A line's steel ring of 3 mm wire hangs from this sliding part under a drone, pulling with up to 60 N until a servo draws it out. Distances run along its axis from the middle of the pocket where the ring hangs. The pocket's walls stand at 4.5 mm on both sides. The far wall is 6 mm thick with a 4.2 mm hole. The near one reaches to 24.5 mm and holds two dry polymer bushes of 4 mm bore, the first starting at 4.8 mm. Beyond it, at 30 mm when shut, a 2.5 mm link turns on a shoulder screw with 4 mm of M3 thread, square to the axis, whose shoulder seats 2 mm to one side of it. The stroke is 12.7 mm, after which the pocket must be clear. It sees rain; 20 are needed a year.

Opening must be easy in the wet and without grease, so the pin is 303 stainless, turned smooth and passivated. At 3.92 mm it has 0.08 mm of play in the bushes.

Shut, its tip stands 8 mm past the pocket's middle, 3.5 mm inside the far wall. After 12.7 mm of stroke it lies just inside the near wall, by about 0.2 mm, so the servo's end position has to be set with care. A 0.8 mm chamfer leads the tip back into its hole.

Strength is ample. The worst moment comes when the tip has just left the far wall: the ring's 60 N, up to 7.8 mm from the first bush, gives 60 x 7.8 = 470 N mm, or 79 MPa.

The other end is an 8 mm head, 9 mm long, starting 1 mm outside the finger. One side is milled flat 2 mm from the axis as the shoulder's seat. An M3 thread runs through the 6 mm of metal left, more than the screw's 4 mm.

The model, in FreeCAD:

```python
"""Release pin, lying along z and drawn out toward +z. The pocket's middle is at z = -12.5."""

import FreeCAD as App
import Part
from FreeCAD import Vector

PIN_D = 4
PIN_PLAY = 0.08
PIN_TIP = -20.5
PIN_EYE_X = 17.5
PIN_HEAD_D = 8
PIN_HEAD_L = 9
PIN_FLAT_Y = 2


def half_section(points):
    """The half section (radius, z) of a round piece."""
    corners = [Vector(r, 0, z) for r, z in points]
    return Part.Face(Part.makePolygon(corners + corners[:1]))


def pin_outline():
    r, R, neck, end = (PIN_D - PIN_PLAY) / 2, PIN_HEAD_D / 2, PIN_EYE_X - PIN_HEAD_L / 2, PIN_EYE_X + PIN_HEAD_L / 2
    return [(r - 0.8, PIN_TIP), (r, PIN_TIP + 0.8), (r, neck), (R, neck), (R, end - 0.5), (R - 0.5, end)]


outline = pin_outline()
part = half_section([(0, PIN_TIP), *outline, (0, outline[-1][1])]).revolve(Vector(0, 0, 0), Vector(0, 0, 1), 360)
part = part.cut(Part.makeBox(2 * PIN_HEAD_D, PIN_HEAD_D, PIN_HEAD_L,
                             Vector(-PIN_HEAD_D, PIN_FLAT_Y, PIN_EYE_X - PIN_HEAD_L / 2)))
part = part.cut(Part.makeCylinder(1.5, 2 * PIN_HEAD_D, Vector(0, -PIN_HEAD_D, PIN_EYE_X), Vector(0, 1, 0)))

result = part.removeSplitter()
Part.show(result)
```
